- Job: covers a Wi-Fi video board under a quadcopter's body and holds a small camera that looks at the floor.
- Datum: the body's flat underside, middle of the craft; y toward the tail, depths measured downward. The flat is 34 mm wide and runs from y −47 to 56.
- Four bosses, 3.8 mm across with 1.35 mm pilots for 1.7 x 5 mm screws, end at depth 3.6 mm, at (±9.5, −33) and (±9.5, 24).
- The board, 24 x 34 mm, is centred at (0, −9). Its screw heads reach depth 5.05 mm. It gives off 1.2 W.
- The camera is 8 x 8 x 4.2 mm, with a lens barrel 4.8 mm across and 1 mm long, at (0, 16). Its picture must stay square to the craft.
- Grass and hard landings touch it. 100,000 a year.

A shallow pan in ABS does this: 30 x 75 mm, 6.4 mm deep, with 1 mm walls and chamfered corners. Its floor lies just under the board's screw heads, with a gap of 5.4 − 5.05 = 0.35 mm. A pan 0.3 mm shallower would leave only 0.05 mm, and the thickness of a 0.8 mm board alone varies by about 0.08 mm, so some covers would bear on the heads and not close.

The 1.2 W has to leave by air, so seven slots, each 30 x 1.3 mm, open about 270 mm² right under the board.

The camera sits in a square nest with an 8.1 mm opening and 2 mm high walls, which keeps its picture square, and is glued there so that it cannot lift. Its barrel looks out through a 5 mm hole.

At each screw, a 3.9 mm recess slips over the body's boss and centres the cover. A 1 mm web is clamped between boss and screw head, and the head sits in a 3.6 mm well. Slots, nest and wells all lie along the draw, so the mould needs no slides.

CAD program (build123d, mm):

```python
"""Belly cover, as fitted. x and y are the brief's; z runs upward, and the body's flat underside is at z = 31.1 (KEEL_FLOOR)."""

import math
from build123d import *

THIN = 1.0
DRAFT = 1
FIT = 0.1
CLEAR = 2.0
BOSS = 3.8
WELL = 3.6
KEEL_FLOOR = 31.1
BELLY_Y, BELLY_HALF, BELLY_FLOOR = (-45, 30), 15, 24.7  # the floor clears the board's screw heads by 0.35
BELLY_SCREWS, BELLY_SEAT = [(9.5, -33), (9.5, 24)], 26.5
VENTS, VENT_PITCH, VENT_Y = 7, 2.8, (-24, 6)
MODULE = (8, 4.2)
BARREL = (4.8, 1.5)  # the first is its diameter; the second is not its length, and is not used here
FLOW_Y = 16


def tan(degrees):
    return math.tan(math.radians(degrees))


def pairs(places):
    return [(side * x, y) for x, y in places for side in (1, -1)]


def inset(points, by):
    """An anticlockwise outline with every side moved inward."""
    corners, moved = [Vector(*p) for p in points], []
    for before, corner, after in zip(corners[-1:] + corners, corners, corners[1:] + corners[:1]):
        a, b = (Vector(0, 0, 1).cross(side.normalized()) for side in (corner - before, after - corner))
        moved.append(tuple(corner + (a + b) * (by / (1 + a.dot(b))))[:2])
    return moved


def octagon(x0, x1, y0, y1, corner):
    return [(x0 + corner, y0), (x1 - corner, y0), (x1, y0 + corner), (x1, y1 - corner), (x1 - corner, y1), (x0 + corner, y1), (x0, y1 - corner), (x0, y0 + corner)]


def tiers(points, levels, plane=Plane.XY):
    """A faceted solid through one outline at several levels (height, inset)."""
    rings = [[(x, y, z) for x, y in inset(points, by)] for z, by in levels]
    sides = [(low[k - 1], low[k], high[k], high[k - 1]) for low, high in zip(rings, rings[1:]) for k in range(len(points))]
    return plane * Solid(Shell([Face(Wire.make_polygon(corners)) for corners in (rings[0], *sides, rings[-1])]))


def peg(x, y, d, z0, z1, draft=DRAFT / 2, plane=Plane.XY):
    """A round boss or core pin of diameter d at z0, narrowing toward z1."""
    foot, height = Plane((x, y, z0), x_dir=(1, 0, 0), z_dir=(0, 0, z1 - z0)), abs(z1 - z0)
    return plane * (Solid.make_cone(d / 2, d / 2 - height * tan(draft), height, foot) if draft else Solid.make_cylinder(d / 2, height, foot))


def belly_body(w):
    plan = inset(octagon(-BELLY_HALF, BELLY_HALF, *BELLY_Y, 3), w)
    return tiers(plan, [(KEEL_FLOOR + w, 0), (BELLY_FLOOR + 1.2 + 0.4 * w, 0.3), (BELLY_FLOOR + w, 1.5 - 0.6 * w)])


# a vented pan over the video board and the flow camera
floor = BELLY_FLOOR + THIN
with BuildPart() as cover:
    add(belly_body(0) - belly_body(THIN))
    add([peg(x, y, WELL + 2.2, floor - 0.2, BELLY_SEAT + THIN + 0.8) for x, y in pairs(BELLY_SCREWS)])
    for x, y in pairs(BELLY_SCREWS):
        add([peg(x, y, WELL, BELLY_SEAT, BELLY_FLOOR - 1, -DRAFT), peg(x, y, CLEAR, BELLY_FLOOR, KEEL_FLOOR, 0), peg(x, y, BOSS + FIT, BELLY_SEAT + THIN, KEEL_FLOOR, 0)], mode=Mode.SUBTRACT)
    with BuildSketch(Plane.XY.offset(floor)):  # nest of the flow camera
        with Locations((0, FLOW_Y)):
            Rectangle(MODULE[0] + 2.5, MODULE[0] + 2.5)
            Rectangle(MODULE[0] + FIT, MODULE[0] + FIT, mode=Mode.SUBTRACT)
    extrude(amount=2)
    with BuildSketch(Plane.XY.offset(BELLY_FLOOR)):
        with Locations((0, sum(VENT_Y) / 2)):
            with GridLocations(VENT_PITCH, 0, VENTS, 1):
                SlotOverall(VENT_Y[1] - VENT_Y[0], 1.3, rotation=90)
        with Locations((0, FLOW_Y)):
            Circle(BARREL[0] / 2 + FIT)
    extrude(amount=THIN, mode=Mode.SUBTRACT)

result = cover.part
```
